A connector's cap turns under a swinging arm. This pin joins the two for life and lets the cap turn by 120° at each use, outdoors and in washdown. Depths and heights are from the cap's outer face.

- Cap, nylon: blind hole 4.42 mm, 6.7 deep, with two inner beads of 4.08 mm bore at depths 1.8 to 3.0 and 4.1 to 5.3. The pin must stay fast in it.
- Arm, nylon: bore 6.3 mm from height 0.2 to 2.2, then a recess of 9.4 mm up to its top at 3.6. The arm must turn freely, and nothing may stand above it.
- Pull along the pin: 36 N, when the open cap is pushed at its rim.
- Quantity: 25,000 a year.

The pin must grip the cap and run loose in the arm, so it has three diameters. I head it cold from C260 brass, which forms well, then roll two grooves into its shank, which heading cannot form, and nickel-plate it against washdown.

The 4.5 mm shank is 6.5 mm long and presses into the 4.42 mm hole. Two grooves of 4.0 mm take the beads, so pull is held by shape as well as by friction. A chamfer leads the shank in.

The 6 mm journal shoulders on the cap and is 2.3 mm long. The arm is 2.0 mm thick under the head, so 0.3 mm of end play remains and the head never clamps the arm. The head is 9 mm wide and 1.0 mm high, so its top is at 3.3 mm. When the arm rests on the cap, the arm's top sinks from 3.6 to 3.4 mm. A head of 1.3 mm would then stand 0.2 mm above it, which the brief forbids, and one of 1.1 mm would be flush with nothing left for tolerances; this head stays 0.1 mm below. At 36 N it presses on the arm with only about 1 MPa. The hold of the beads should be tested by pulling.

The model, in build123d:

```python
"""Cover pivot."""

from build123d import *

EDGE = 0.4
UP = (Align.CENTER, Align.CENTER, Align.MIN)
PIVOT_HEAD, PIVOT_HEAD_H, JOURNAL_D, JOURNAL_H, SHANK_D, SHANK_L = 9, 1, 6, 2.3, 4.5, 6.5  # the head stays below the arm's top even when the arm rests on the cap
BEAD_D, BEADS = 4, [(-3, -1.8), (-5.3, -4.1)]  # beads in the cover lie in grooves of the pivot


def ring(outside, bore, height):
    with BuildPart() as body:
        Cylinder(outside / 2, height, align=UP)
        Hole(bore / 2)
    return body.part


with BuildPart() as pivot:
    with Locations((0, 0, -SHANK_L)):
        Cylinder(SHANK_D / 2, SHANK_L, align=UP)
    chamfer(pivot.edges().sort_by(Axis.Z)[0], EDGE)
    for low, high in BEADS:
        add(Pos(Z=low) * ring(JOURNAL_D, BEAD_D, high - low), mode=Mode.SUBTRACT)
    Cylinder(JOURNAL_D / 2, JOURNAL_H, align=UP)
    with Locations((0, 0, JOURNAL_H)):
        Cylinder(PIVOT_HEAD / 2, PIVOT_HEAD_H, align=UP)
    chamfer(pivot.edges().sort_by(Axis.Z)[-1], EDGE)

result = pivot.part
```
